A servo's gears need a lid that also carries the output's upper bearing and mounts the servo. X is from the output end, Z from the case's bottom (mm).

1. It sits on the middle case at Z 11.6, outline 20 × 8.5. That case's spigot, 18.5 × 7 and cut away round the screws, rises inside it to Z 12.1.
2. It rests on a frame at Z 12.5: opening 20.4 × 8.8, 1.6 mm screws 24.4 apart, centred at X 10; 31 long at most.
3. Output at X 5: wheel Ø6.32 up to Z 18.6, journal Ø4.83 above. A 30° lug, radius 3.25, reaches Z 19.45 and points to the output end at mid-travel; stop it 100° each way from there. Side load 27 N, from gear and lever together.
4. Fixed Ø0.8 pins end at Z 19.7 (9.2, 0) and Z 14.6 (13.13, 0.76). The gears on them end at Z 18.6 and 13.2. The largest wheel is Ø6.8.
5. 1 mm screws: down at (1.2, ±3.05), 10 long, tips at Z 9.2; up at (12.5, -2.95) and (18.7, 2.95), tips at Z 15 and 14.5.
6. The output's lever turns above Z 20.9.
7. 200,000 yearly.

The widest wheel is 6.8 mm in an 8.5 mm case, so the walls can be only 0.7 mm. PA6 fills them and takes thread-forming screws. The mould parts at the ears' underside, Z 12.5, and the walls draft half a degree both ways from there.

A turret rises only from the output end to the long pin. Its roof at Z 18.65 leaves the gears 0.05 mm of end play. The output runs in a 4.88 mm bore, which a raised ring carries up to Z 20.5, still 0.4 mm under the lever.

The stop is a groove in the roof: 230° long less the 30° lug gives 100° each way. Above the groove a full millimetre of bore remains, and 27 N on 4.83 × 1.0 mm is under 6 MPa.

Both pins enter snug 0.8 mm seats; the short one's hangs on a boss with a rib. The ears are 0.9 mm thick, with 1.8 mm holes and 0.8 mm of material outside them.

The model, in build123d:

```python
"""Gear cover."""

from math import acos, atan2, cos, hypot, radians, sin, tan
from build123d import *

LENGTH, WIDTH, CORNER_R, EDGE_R = 20, 8.5, 0.8, 0.2
COVER_SEAM = 11.6
SHOULDER = 17
TURRET_TOP = 20
RING_TOP = 20.5
SLOPE_RUN, SLOPE_DROP = 1.8, 1.2
TURRET_R, LOBE_X, LOBE_R, NECK_R = 4.5, 9.8, 2.5, 1
RING_R, RIB_END, RIB_W = 3.3, 11.6, 1.9
DIMPLE_X, DIMPLE_D, DIMPLE_DEPTH, PIP_D, PIP_H = 16.1, 2.2, 0.3, 0.9, 0.2
EAR_Z, EAR_T, EAR_SPAN, EAR_STRAIGHT, EAR_W = 12.5, 0.9, 27.8, 1.7, 8.3
EAR_HOLE_D, EAR_HOLE_PITCH = 1.8, 24.4
DRAFT, TURRET_DRAFT, RING_DRAFT = 0.5, 1, 10
WALL, THIN_WALL, INNER_R = 0.7, 0.6, 0.3
END_PLAY = 0.05
ROOM = 0.1  # between pieces that pass without touching
LEAD_IN = 0.15  # chamfer on seats and spigots
STAGES = [
    (9, 22, 0.2, 0.4, 2.32, 4.64, 0.6, 0.04),
    (8, 32, 0.2, 0.5, 2.14, 6.6, 0.6, 0.03),
    (9, 33, 0.2, 0.4, 2.34, 6.8, 1, 0.02),
    (8, 20, 0.3, 0.3, 3.17, 6.3, 1.6, 0.02),
    (8, 20, 0.3, 0.2, 3.15, 6.32, 2.9, 0.01),
]
PINION_TEETH, WHEEL_TEETH, MODULE, SHIFT, PINION_TIP_D, WHEEL_TIP_D, FACE, BACKLASH = zip(*STAGES)
CENTRES = [module * (pinion + wheel) / 2 for pinion, wheel, module, *_ in STAGES]
LOW_WHEEL_Z, WHEEL_GAP = 11.75, 0.25
WHEEL_Z = [LOW_WHEEL_Z + FACE[1] + WHEEL_GAP] + [LOW_WHEEL_Z + sum(FACE[1:n]) + (n - 1) * WHEEL_GAP for n in range(1, len(STAGES))]
GEAR_TOP = [WHEEL_Z[0] + FACE[0], WHEEL_Z[3] - END_PLAY, WHEEL_Z[4] - END_PLAY, WHEEL_Z[4] + FACE[4]]
PIN_D, PIN_CHAMFER, LONG_PIN_FOOT, LONG_PIN_L, SHORT_PIN_L = 0.8, 0.1, 10.2, 9.5, 3.8
OUTPUT_X = 5
LONG_PIN_X = OUTPUT_X + CENTRES[4]
MOTOR_X, MOTOR_Y = 16, -0.4  # off centre, so that the corner screw has a whole wall
MOTOR_SPAN = hypot(MOTOR_X - LONG_PIN_X, MOTOR_Y)
SHORT_PIN_WAY = atan2(MOTOR_Y, MOTOR_X - LONG_PIN_X) + acos((MOTOR_SPAN ** 2 + CENTRES[1] ** 2 - CENTRES[0] ** 2) / (2 * MOTOR_SPAN * CENTRES[1]))
SHORT_PIN_X, SHORT_PIN_Y = LONG_PIN_X + CENTRES[1] * cos(SHORT_PIN_WAY), CENTRES[1] * sin(SHORT_PIN_WAY)
SHORT_PIN_AT = (SHORT_PIN_X, SHORT_PIN_Y)
LONG_PIN_AT = (LONG_PIN_X, 0)
STOP_ANGLE = 100
JOURNAL_D, JOURNAL_PLAY = 4.83, 0.05  # precision moulding: the inserts for journal and bore are lapped to size after the first shots
LUG_R, LUG_H, LUG_ANGLE = 3.25, 0.85, 30
DECK_UNDER = 10.8
ROOF = 16.3
TURRET_ROOF = GEAR_TOP[3] + END_PLAY
BRIDGE_Z = GEAR_TOP[0] + END_PLAY
SHORT_PIN_FOOT = DECK_UNDER  # where the short pin stands in the middle case
ROOM_W = WIDTH - 2 * WALL
TURRET_ROOM_R, LOBE_ROOM_R = 3.4, 1.75
BOSS_R = 1
BRIDGE_BOSS_R = 0.75
COVER_SCREW_X = 1.2
COVER_SCREW_Y = 3.05
COVER_SCREW_SEAT = 19.2
NOTCH, NOTCH_R = 2.3, 1.1
SIDE_SCREW, CORNER_SCREW = (12.5, -2.95), (18.7, 2.95)
SIDE_SEAT, CORNER_SEAT = 1, 0.5
BOTTOM_SCREW_L = 14
PILOT_D, CLEAR_D, TIP_ROOM = 0.8, 1.1, 0.5
COVER_SCREWS = [(COVER_SCREW_X, side * COVER_SCREW_Y) for side in (1, -1)]
BOTTOM_SCREWS = {SIDE_SCREW: SIDE_SEAT, CORNER_SCREW: CORNER_SEAT}
UP = (Align.CENTER, Align.CENTER, Align.MIN)


def level(z):
    return Plane.XY.offset(z)


def case_plan(z, inset=0):
    """The case's outline at height z; it is widest under the ears."""
    inset += abs(EAR_Z - z) * tan(radians(DRAFT))
    with BuildSketch() as plan:
        with Locations((LENGTH / 2, 0)):
            RectangleRounded(LENGTH - 2 * inset, WIDTH - 2 * inset, max(CORNER_R - inset, INNER_R))
    return plan.sketch


def gear_room_plan(inset=0):
    """The room for the gears, with a column in each corner that takes a cover screw."""
    with BuildSketch() as plan:
        with Locations((LENGTH / 2, 0)):
            Rectangle(LENGTH - 2 * (WALL + inset), ROOM_W - 2 * inset)
        with GridLocations(0, WIDTH, 1, 2):
            RectangleRounded(2 * (NOTCH + inset), 2 * (NOTCH + inset), NOTCH_R + inset, mode=Mode.SUBTRACT)
        on_wall = plan.vertices().filter_by(lambda v: v.X < WALL + inset + 0.01 or abs(v.Y) > ROOM_W / 2 - inset - 0.01)
        fillet(on_wall, INNER_R - inset)
    return plan.sketch


def boss_plan(radius):
    """The bosses of the two bottom screws, each run into its side wall."""
    with BuildSketch() as plan:
        for x, y in BOTTOM_SCREWS:
            SlotCenterPoint((x, 1.5 * y), (x, y), 2 * radius)
    return plan.sketch


def sector_plan(radius, angle):
    """A sector centred on -X, away from the mesh."""
    with BuildSketch() as plan:
        with BuildLine():
            arc = CenterArc((0, 0), radius, 180 - angle / 2, angle)
            Polyline(arc @ 1, (0, 0), arc @ 0)
        make_face()
    return plan.sketch


with BuildPart() as cover:
    # Shoulder with its sloping far end
    for z in (COVER_SEAM, SHOULDER):
        with BuildSketch(level(EAR_Z)):
            add(case_plan(EAR_Z))
        extrude(amount=abs(z - EAR_Z), dir=(0, 0, z - EAR_Z), taper=DRAFT)
    with BuildSketch(Plane.XZ):
        Polygon((LENGTH - SLOPE_RUN, SHOULDER), (LENGTH + SLOPE_RUN, SHOULDER - 2 * SLOPE_DROP), (LENGTH + SLOPE_RUN, SHOULDER), align=None)
    extrude(amount=WIDTH, both=True, mode=Mode.SUBTRACT)
    fillet(cover.edges().filter_by(lambda e: e.bounding_box().min.Z > EAR_Z + EAR_T), EDGE_R)

    # Turret and lobe, flush with the sides and the output end
    with BuildPart() as turret:
        with BuildSketch(level(ROOF)) as plan:
            with Locations((OUTPUT_X, 0)):
                Circle(TURRET_R)
                Rectangle(2 * OUTPUT_X, 2 * TURRET_R, align=(Align.MAX, Align.CENTER))
            with Locations((LOBE_X, 0)):
                Circle(LOBE_R)
            fillet(plan.vertices().filter_by_position(Axis.X, OUTPUT_X + TURRET_R / 2, LOBE_X), NECK_R)
        extrude(amount=TURRET_TOP - ROOF, taper=TURRET_DRAFT)
        with BuildSketch(level(EAR_Z)):
            add(case_plan(EAR_Z))
        extrude(amount=TURRET_TOP - EAR_Z, taper=DRAFT, mode=Mode.INTERSECT)
        fillet(turret.faces().sort_by(Axis.Z)[-1].edges(), EDGE_R)

    # Ring round the output, and the rib over the long pin
    with BuildSketch(level(TURRET_TOP)) as ring:
        with Locations((OUTPUT_X, 0)):
            Circle(RING_R)
        with Locations(((OUTPUT_X + RIB_END) / 2, 0)):
            SlotOverall(RIB_END - OUTPUT_X, RIB_W)
        fillet(ring.vertices().filter_by_position(Axis.X, OUTPUT_X + RING_R / 2, OUTPUT_X + RING_R - 0.01), 2 * EDGE_R)
    extrude(amount=RING_TOP - TURRET_TOP, taper=RING_DRAFT)
    fillet(cover.faces().sort_by(Axis.Z)[-1].edges(), EDGE_R)

    # Ears
    with BuildSketch(level(EAR_Z)):
        with BuildLine():
            left, right, tip = -EAR_STRAIGHT, LENGTH + EAR_STRAIGHT, (EAR_SPAN - LENGTH) / 2
            ThreePointArc((left, EAR_W / 2), (-tip, 0), (left, -EAR_W / 2))
            ThreePointArc((right, EAR_W / 2), (LENGTH + tip, 0), (right, -EAR_W / 2))
            for side in (1, -1):
                Line((left, side * EAR_W / 2), (right, side * EAR_W / 2))
        make_face()
        with Locations((LENGTH / 2, 0)), GridLocations(EAR_HOLE_PITCH, 0, 2, 1):
            Circle(EAR_HOLE_D / 2, mode=Mode.SUBTRACT)
    extrude(amount=EAR_T)

    # Room for the gears
    with BuildPart(mode=Mode.SUBTRACT):
        for z in (COVER_SEAM, ROOF):
            with BuildSketch(level(z)):
                add(gear_room_plan((z - COVER_SEAM) * tan(radians(DRAFT))))
        loft(ruled=True)
        with BuildSketch(Plane.XZ):
            knee = LENGTH - SLOPE_RUN - WALL / 2
            Polygon((knee, ROOF), (knee + SLOPE_RUN, ROOF - SLOPE_DROP), (knee + SLOPE_RUN, ROOF), align=None)
        extrude(amount=WIDTH, both=True, mode=Mode.SUBTRACT)
        with BuildSketch(level(ROOF)):
            with Locations((OUTPUT_X, 0)):
                Circle(TURRET_ROOM_R)
            with Locations(((LONG_PIN_X + LOBE_X) / 2, 0)):
                SlotCenterToCenter(LOBE_X - LONG_PIN_X, 2 * LOBE_ROOM_R)
        extrude(amount=TURRET_ROOF - ROOF)
        # Boss and rib for the short pin, pad under the dimple, and bosses for the bottom screws
        with BuildSketch(level(ROOF)):
            with Locations(SHORT_PIN_AT):
                Circle(BRIDGE_BOSS_R)
        extrude(amount=ROOF - BRIDGE_Z, dir=(0, 0, -1), taper=DRAFT, mode=Mode.SUBTRACT)
        with BuildSketch(level(WHEEL_Z[3])):
            with Locations((SHORT_PIN_X, 0)):
                Rectangle(THIN_WALL, WIDTH)
        extrude(amount=ROOF - WHEEL_Z[3], taper=-DRAFT, mode=Mode.SUBTRACT)
        with Locations((DIMPLE_X, 0, ROOF - DIMPLE_DEPTH)):
            Cylinder(DIMPLE_D / 2 + THIN_WALL, DIMPLE_DEPTH, align=UP, mode=Mode.SUBTRACT)
        with BuildSketch(level(COVER_SEAM)):
            add(boss_plan(BOSS_R))
        extrude(amount=ROOF - COVER_SEAM, taper=-DRAFT, mode=Mode.SUBTRACT)

    # Output bearing, stop groove, and snug seats for the pins, which stand still
    with Locations((OUTPUT_X, 0, TURRET_ROOF)):
        bore_r = (JOURNAL_D + JOURNAL_PLAY) / 2
        Cylinder(bore_r, RING_TOP - TURRET_ROOF, align=UP, mode=Mode.SUBTRACT)
        Cone(bore_r + LEAD_IN, bore_r, 2 * LEAD_IN, align=UP, mode=Mode.SUBTRACT)
    with BuildSketch(level(TURRET_ROOF)):
        with Locations((OUTPUT_X, 0)):
            add(sector_plan(LUG_R + END_PLAY, 2 * STOP_ANGLE + LUG_ANGLE))
    extrude(amount=LUG_H, mode=Mode.SUBTRACT)
    for pin, mouth, tip in ((LONG_PIN_AT, TURRET_ROOF, LONG_PIN_FOOT + LONG_PIN_L), (SHORT_PIN_AT, BRIDGE_Z, SHORT_PIN_FOOT + SHORT_PIN_L)):
        with Locations((*pin, mouth)):
            seat_r = PIN_D / 2
            Cylinder(seat_r, tip + ROOM - mouth, align=UP, mode=Mode.SUBTRACT)
            Cone(seat_r + PIN_CHAMFER, seat_r, PIN_CHAMFER, align=UP, mode=Mode.SUBTRACT)

    # Corner notches and holes of the cover screws, pilots of the bottom screws
    with BuildSketch(level(COVER_SCREW_SEAT)):
        with GridLocations(0, WIDTH, 1, 2):
            RectangleRounded(2 * NOTCH, 2 * NOTCH, NOTCH_R)
    extrude(amount=RING_TOP - COVER_SCREW_SEAT, mode=Mode.SUBTRACT)
    with BuildSketch(level(COVER_SCREW_SEAT)):
        with Locations(COVER_SCREWS):
            Circle(CLEAR_D / 2)
    extrude(amount=COVER_SCREW_SEAT - COVER_SEAM, dir=(0, 0, -1), taper=-DRAFT, mode=Mode.SUBTRACT)
    for screw, seat in BOTTOM_SCREWS.items():
        with Locations((*screw, COVER_SEAM)):
            Cylinder(PILOT_D / 2, seat + BOTTOM_SCREW_L + TIP_ROOM - COVER_SEAM, align=UP, mode=Mode.SUBTRACT)
            Cone(CLEAR_D / 2, PILOT_D / 2, LEAD_IN, align=UP, mode=Mode.SUBTRACT)

    # Dimple over the motor
    with Locations((DIMPLE_X, 0, SHOULDER - DIMPLE_DEPTH)):
        Cone(DIMPLE_D / 2 - LEAD_IN, DIMPLE_D / 2, DIMPLE_DEPTH, align=UP, mode=Mode.SUBTRACT)
        Cone(PIP_D / 2, PIP_D / 2 - LEAD_IN, PIP_H, align=UP)

result = cover.part
```
